Three joints of a robot arm have a support bearing behind the motor. One piece, the same at all three, must hold that bearing and join the motor's back to a link plate. Heights start at the motor's back.

- Motor: flat boss from 22 to 45 mm diameter; four M3 threads, 6 deep, on a 38 mm circle at 45°.
- Bearing: 17 x 26 x 5, resting on the boss.
- Link plate: 3 mm thick, its near face at 3 mm, with a 36 mm bore and six countersunk M3 holes on a 50 mm circle, the first at 0°.
- Plate ends are 58 mm across; don't stand out beyond them.
- Loads: about 80 N radial on the bearing, and 14 N m between motor and plate.
- The bearing and the plate's bore must be concentric.
- 900 a year.

Bearing bore and plate pilot are turned in one chucking, because their concentricity lines up the joint. The bore is 25.99 mm for a press fit. The pilot is 36 g6 (35.975 to 35.991 mm), drawn at 35.98 mm, and enters the plate's bore by 2 mm, which gives the bearing its full 5 mm width. A pilot of 35.8 mm would be 0.2 mm loose there, so the plate could sit 0.1 mm off the bearing's axis, and the two wouldn't be held concentric. The plate's designer is asked to finish its bore to 36 H7 (36.000 to 36.025 mm); the two axes are then at most 0.025 mm apart.

The flange is 56 mm across and 3 mm thick. Four countersunk screws hold it to the motor, and the plate then lies over most of each flush head. Where those heads cut into the pilot, 8 mm scallops make room and still leave 2 mm of wall round the bearing.

Six M3 threads on the 50 mm circle take the plate. At 14 N m they see about 93 N each and the four motor screws about 184 N, which friction under the heads can hold. Aluminium is enough for that and keeps the joints light.

CAD program (build123d, mm):

```python
"""Rear spacer. z = 0 on the back of the actuator."""

import math
from build123d import *

M3 = 3
M3_CLEAR = 3.4
M3_SINK = 6.7
HOUSING_PRESS = 0.01
EDGE = 0.4  # lead-in and edge chamfer
PILOT_SLIP = 0.02  # pilot 36 g6 in the link plate's 36 H7 bore, on diameter
LARGE_CLOCK = 0
FRONT_PCD = 50
REAR_PCD = 38
REAR_CLOCK = 45
LINK_BORE = 36
REAR_SPACER, REAR_SPACER_D, HEAD_SCALLOP = 3, 56, 8
REAR_BEARING = (17, 26, 5)  # 6803: bore, outside, width


def polar(diameter, count, start=0):
    """Points evenly spaced on a circle."""
    angles = [math.radians(start + 360 * k / count) for k in range(count)]
    return [(diameter / 2 * math.cos(a), diameter / 2 * math.sin(a)) for a in angles]


def rounded(corners):
    """A face from corners (x, y) or (x, y, radius)."""
    with BuildSketch() as face:
        Polygon(*[corner[:2] for corner in corners], align=None)
        for x, y, *radius in corners:
            if radius:
                fillet(face.vertices().sort_by_distance((x, y, 0))[0], radius[0])
    return face.sketch


def disc(diameter, start, end, at=((0, 0),), plane=Plane.XY, mode=Mode.ADD):
    with Locations(*[plane.offset((start + end) / 2) * Pos(*point) for point in at]):
        Cylinder(diameter / 2, abs(end - start), mode=mode)


def bore(diameter, start, end, at=((0, 0),), plane=Plane.XY):
    disc(diameter, start, end, at, plane, Mode.SUBTRACT)


def sunk(face, depth, at, head=M3_SINK, plane=Plane.XY, below=False):
    """Countersunk clearance holes, from above or from below the given height."""
    turn = Rot(180, 0, 0) if below else Rot(0, 0, 0)
    with Locations(*[plane.offset(face) * Pos(*point) * turn for point in at]):
        CounterSinkHole(M3_CLEAR / 2, head / 2, depth, counter_sink_angle=90)


def turned(profile):
    """Revolves (diameter, z) corners about Z."""
    revolve(Plane.XZ * rounded([(d / 2, z) for d, z in profile]), Axis.Z)


REAR_HOLES = polar(REAR_PCD, 4, REAR_CLOCK)
LARGE_HOLES = polar(FRONT_PCD, 6, LARGE_CLOCK)


def rear_spacer_profile():
    seat, width = REAR_BEARING[1] - HOUSING_PRESS, REAR_BEARING[2]
    pilot = LINK_BORE - PILOT_SLIP
    return [(seat, 0), (REAR_SPACER_D, 0), (REAR_SPACER_D, REAR_SPACER), (pilot, REAR_SPACER), (pilot, width - EDGE),
            (pilot - 2 * EDGE, width), (seat + 2 * EDGE, width), (seat, width - EDGE)]


with BuildPart() as spacer:
    turned(rear_spacer_profile())
    bore(HEAD_SCALLOP, REAR_SPACER, REAR_BEARING[2], REAR_HOLES)
    sunk(REAR_SPACER, REAR_SPACER, REAR_HOLES)
    bore(M3, 0, REAR_SPACER, LARGE_HOLES)

result = spacer.part
```
